We read a servo's output angle with a sensor chip below its shaft, and need a small piece to hold the magnet there.

Measure from the shaft's lower end face. The shaft is hardened steel, 5 mm outside, with a 3.05 mm hole up its middle. The magnet is a disc, 3 mm across and 1 thick, magnetised across its diameter. Its lower face must sit 1.4 mm below the shaft, which leaves about 0.6 mm to the chip. Steel close round the magnet would draw off its field.

The piece turns at up to 81 rpm in a 7.5 mm bore, carries no load, and must keep the magnet on the shaft's axis. Both joints may be bonded. 1,200 a year.

Brass C360 doesn't carry the magnet's field and turns cleanly. Pocket, rim and stem are cut in one chucking, so the magnet runs true to the stem that centres it.

The stem is 3 mm across and 2 long, with 0.05 mm left in the shaft's hole for adhesive. The head is 4.5 mm across, well clear of the bore, and 1.2 high, so its shoulder sets the height against the shaft's face.

The pocket is 3.05 mm wide and 0.8 deep. That leaves 0.4 mm of brass between magnet and steel, and the magnet stands 0.2 mm proud, so nothing of the holder comes nearer to the chip than the magnet does. Small chamfers help the stem into its hole.

The part in FreeCAD (millimetres):

```python
"""Magnet holder, stem upward.

z = 0 is the head's lower face, 1.2 mm below the shaft's end face.
The heights among the constants count from the underside of the servo's bottom cover.
"""

import FreeCAD as App
import Part
from FreeCAD import Vector

LEAD_IN = 0.3
SHOULDER = 0.2
FOOT_BEARING = (5, 8, 2)  # bore, outside, width
THRUST_Z = 24.3
FOOT_SEAT = THRUST_Z - SHOULDER - 2 * FOOT_BEARING[2]
SHAFT_FOOT = FOOT_SEAT
MAGNET_D, MAGNET_HIGH, MAGNET_Z, GLUE_GAP = 3, 1, 18.7, 0.05
HOLDER_D = 4.5
HOLDER_FOOT = 18.9
STEM_D = 3
STEM_LENGTH = 2
MAGNET_POCKET = MAGNET_Z + MAGNET_HIGH - HOLDER_FOOT

head_top = SHAFT_FOOT - HOLDER_FOOT
stem_top = head_top + STEM_LENGTH

# half section, with the lead-in chamfers at both ends
half_section = Part.makePolygon([
    Vector(0, 0, 0),
    Vector(HOLDER_D / 2 - LEAD_IN, 0, 0),
    Vector(HOLDER_D / 2, 0, LEAD_IN),
    Vector(HOLDER_D / 2, 0, head_top),
    Vector(STEM_D / 2, 0, head_top),
    Vector(STEM_D / 2, 0, stem_top - LEAD_IN),
    Vector(STEM_D / 2 - LEAD_IN, 0, stem_top),
    Vector(0, 0, stem_top),
    Vector(0, 0, 0),
])
holder = Part.Face(half_section).revolve(Vector(0, 0, 0), Vector(0, 0, 1), 360)
holder = holder.cut(Part.makeCylinder((MAGNET_D + GLUE_GAP) / 2, MAGNET_POCKET))

result = holder
Part.show(result)
```
